This piece filters the water that leaves a pool robot's dirt basket through its back wall. Grains of 0.2 mm must stay inside.

The wall is polypropylene. Measured from the basket's foot and the wall's centre line, it has eight windows in four columns, each 38 mm wide with 5 mm bars between. The lower row runs from 10.5 to 72.5 mm up, the upper from 77.5 to 142.5 mm. The wall is flat for 174.8 mm across, and the piece lies on its inner face. Water flows outward, with up to 0.05 bar across a clogged filter, or about 12 N on one window. It is rinsed with a garden hose after each run, in chlorinated water. 30,000 a year.

A woven polyester cloth with 180 micron openings stops 0.2 mm grains. It is 0.3 mm thick.

One sheet covers all eight windows, so there is one blank to place instead of eight. The windows span 167 × 132 mm. A 3 mm lap all round makes the sheet 173 × 138 mm, which still lies within the flat of the wall. A hot die melts the polypropylene into the weave along the lap and the bars, so no glue or frame is needed.

Because the cloth lies inside, the flow presses it against the bars, and each window carries only its own 12 N.

The outline is a plain rectangle with 2 mm corners, cut from the roll on a steel-rule die.

The part in build123d (millimetres):

```python
"""Back mesh."""

import math
from build123d import *

BASKET_Z = 31.5
MESH_T = 0.3
MESH_HOLE = 8
BASKET_WINDOWS = {"back": (38, 4, (104, 174)), "front": (30, 4, (86, 134)), "side": (44, 1, (94, 148))}
WINDOW_FOOT, WINDOW_BAR = 42, 5


def rect(w, h, r=0, u=0, v=0):
    return [(u + a * w / 2, v + b * h / 2, r) for a, b in ((-1, -1), (1, -1), (1, 1), (-1, 1))]


def outline(corners, grow=0.0, z=0.0):
    """A closed wire through corners (u, v) or (u, v, radius), moved outward by grow."""
    points = [Vector(c[0], c[1], z) for c in corners]
    hand = math.copysign(1, sum(a.X * b.Y - a.Y * b.X for a, b in zip(points, points[1:] + points[:1])))
    bends = []
    for k, corner in enumerate(corners):
        come, go = (points[k] - points[k - 1]).normalized(), (points[(k + 1) % len(points)] - points[k]).normalized()
        turn = math.atan2(come.cross(go).Z, come.dot(go))
        at = points[k] + Vector(come.Y + go.Y, -come.X - go.X) * (hand * grow / (1 + come.dot(go)))
        if len(corner) > 2 and corner[2]:
            radius = max(corner[2] + grow * math.copysign(1, turn * hand), 0.3)
            leg = radius * math.tan(abs(turn) / 2)
            bends.append((at - come * leg, at + (go - come).normalized() * radius * (1 / math.cos(turn / 2) - 1), at + go * leg))
        else:
            bends.append((at,))
    edges = []
    for bend, after in zip(bends, bends[1:] + bends[:1]):
        if len(bend) > 1:
            edges.append(Edge.make_three_point_arc(*bend))
        edges.append(Edge.make_line(bend[-1], after[0]))
    return Wire(edges)


def mesh_outline(name):
    """The 180 micron mesh of a wall laps its windows by 3 all round."""
    wide, columns, tops = BASKET_WINDOWS[name]
    return rect(columns * (wide + WINDOW_BAR) - WINDOW_BAR + 6, tops[1] - WINDOW_FOOT + 6, 2, 0, (tops[1] + WINDOW_FOOT) / 2 - BASKET_Z)


corners = mesh_outline("back")
holes = ()

with BuildPart() as cloth:
    with BuildSketch():
        add(Face(outline(corners)))
        for hole in holes:
            with Locations(hole):
                Circle(MESH_HOLE / 2, mode=Mode.SUBTRACT)
    extrude(amount=MESH_T)

result = cloth.part
```
